40 of these are needed a year, four to a vehicle. Each carries the part of a load deck that overhangs a carrier's hull, above the wheels.

Distances are from the deck's centre line, heights from the deck frame's underside.
- Inner end: a lengthwise aluminium beam, outer face at 505 mm, with a cross beam in line behind it.
- Outer end: the deck's aluminium edge tube, inner face at 730 mm, 20 mm wide, 40 high, 2 thick. Its next supports are 590 and 600 mm away.
- Below the inner end, between two wheels: a hull post of 40 mm square steel tube, outer face at 515 mm, from 24 to 255 mm under the frame.
- An 18 mm plywood panel is bonded on top, at height 30, with 1 mm of polyurethane.
- On two of the four, an M6 bolt at 715 mm clamps the panel through a 12 mm sleeve, which keeps it from crushing what it passes through.
- Loads: about 220 N from twice the payload spread over the deck; 4 kN at the edge when a person drops onto it, shared with panel and edge tube.
- The frame is welded, and not heat-treated afterwards.

The part is a short strutted beam between two aluminium members, so I stay with the same weldable alloy: 6061-T6 box tube, 20 x 30 x 2, sawn square to 225 mm. It fills the height under the panel.

Spread payload is easy even for the bare tube: 220 N x 235 mm on 1.34 cm³ gives 39 MPa. The dropping person is not. Alone, the tube would see 700 MPa. The polyurethane is too soft to make the panel its upper flange, so the two only bend side by side. With plywood at 8 GPa, 300 mm of panel takes 45% of the moment. That leaves about 380 MPa, over three times the 115 at which 6061-T6 yields beside a weld. The edge tube can't carry the rest: 2.8 kN over 1190 mm stresses it to 200 MPa even with both ends clamped.

So the bare tube fails the drop, and I give each outrigger a strut: two 30 x 8 mm flats of the same alloy, welded to the tube's sides and, with the rest of the frame, to the edge tube's inner face, so that the panel bolt's nut stays free between them. Their line runs from the edge tube's middle, at height 15, to the hull post's middle, 150 mm under the frame. They end in a foot plate, 50 x 70 x 8 mm, which an M8 x 20 bolt below the flats holds to a pad on the post, over about 1 mm of shims. I ask the post's designer for that pad: steel, 40 x 70 x 8 mm, welded across the post's outer face from 103 to 173 mm under the frame. Its M8 thread, at 160 mm, is spotted through the foot's 9 mm hole and runs on through the post's wall. The foot stays outside the pad, so the deck can still be lowered past the hull's top tube, which is flush with the post. In the drop the strut takes 7.2 kN of thrust, 15 MPa, and the tube a pull of 34 MPa. The bolt has at most 4 kN across it, 110 MPa. The post sees about 140 MPa, of the 235 at which its steel yields. The strutted deck still needs a load test before people may jump there.

A 12.2 mm hole runs through top and bottom, 15 mm from the outer end, for the sleeve. I drill it in all four, so there is one part to stock. The hole also lets air out during welding.

The model, in build123d:

```python
"""Outrigger with its strut. Its origin is the tube's middle, 617.5 from the deck's centre line and 15 above the frame's underside; +x points outward, z up."""

from build123d import *

HULL_HALF_W = 515
POST_W, POST_Y = 40, 300
LIGHT_W = 20
POST_X = HULL_HALF_W - POST_W / 2
DECK_W = 1500
DECK_WALL, DECK_CORNER, BEAM_H = 2, 3, 30  # stringers, bearers and outriggers are lower than the edge tubes, and flush with them underneath
EDGE_X = (DECK_W - LIGHT_W) / 2
OUTRIGGER_X = (POST_X + EDGE_X) / 2
PANEL_BOLT_AT = (715, -POST_Y)
PANEL_SLEEVE_D = 12
SLEEVE_PLAY = 0.2
STRUT_W, STRUT_T, STRUT_AIM = 30, 8, 150  # two flats, aimed at the post's middle so far under the frame; their foot plate is as thick
POST_PAD_T, SHIM_T = 8, 1  # between the post and the foot
FOOT_W, FOOT_H, FOOT_MIDDLE = 50, 70, 138  # its middle and its bolt lie so far under the frame
FOOT_BOLT, FOOT_BOLT_HOLE = 160, 9


def section(points, plane=Plane.XZ):
    """A closed outline through the points; on the XZ plane these are (radius, height)."""
    with BuildSketch(plane) as outline:
        with BuildLine():
            Polyline(*points, close=True)
        make_face()
    return outline.sketch


def tube(w, h, wall, length, mitred=False, corner=None):
    """Box section along x, w wide and h high, cold-formed unless its corner radius is given; a mitred one is longest on its +y side."""
    corner = corner or 2 * wall
    with BuildSketch(Plane.YZ) as outline:
        RectangleRounded(w, h, corner)
        RectangleRounded(w - 2 * wall, h - 2 * wall, corner - wall, mode=Mode.SUBTRACT)
    extrude(outline.sketch, length / 2, both=True)
    if mitred:
        long, short = length / 2 + 1, length / 2 - w - 1
        extrude(section([(-long, w / 2 + 1), (-short, -w / 2 - 1), (short, -w / 2 - 1), (long, w / 2 + 1)], Plane.XY), h, both=True, mode=Mode.INTERSECT)


def holes(d, places, plane=Plane.XY, reach=60):
    with BuildSketch(plane) as circles:
        with Locations(*places):
            Circle(d / 2)
    extrude(circles.sketch, reach, both=True, mode=Mode.SUBTRACT)


def deck_beam(length):
    tube(LIGHT_W, BEAM_H, DECK_WALL, length, corner=DECK_CORNER)


def strut():
    """Two flats beside the tube, which leave the panel bolt's nut free between them, and the foot plate that is bolted to the post's pad."""
    foot_x = HULL_HALF_W + POST_PAD_T + SHIM_T + STRUT_T / 2 - OUTRIGGER_X
    inner, outer = foot_x + STRUT_T / 2, EDGE_X - LIGHT_W / 2 - OUTRIGGER_X
    slope = (STRUT_AIM + BEAM_H / 2) / (EDGE_X - POST_X)
    low, high = ((x + OUTRIGGER_X - EDGE_X) * slope for x in (inner, outer))
    half = STRUT_W / 2 * (1 + slope ** 2) ** 0.5  # half a flat's width, measured upright
    flat = [(inner, low - half), (outer, high - half), (outer, high + half), (inner, low + half)]
    for y in (-(LIGHT_W + STRUT_T) / 2, (LIGHT_W + STRUT_T) / 2):
        extrude(section(flat, Plane.XZ.offset(y)), STRUT_T / 2, both=True)
    with Locations((foot_x, 0, -BEAM_H / 2 - FOOT_MIDDLE)):
        Box(STRUT_T, FOOT_W, FOOT_H)
    holes(FOOT_BOLT_HOLE, [(0, -BEAM_H / 2 - FOOT_BOLT)], Plane.YZ.offset(foot_x), STRUT_T)


with BuildPart() as outrigger:
    deck_beam(EDGE_X - POST_X - LIGHT_W)
    strut()
    holes(PANEL_SLEEVE_D + SLEEVE_PLAY, [(PANEL_BOLT_AT[0] - OUTRIGGER_X, 0)])

result = outrigger.part
```
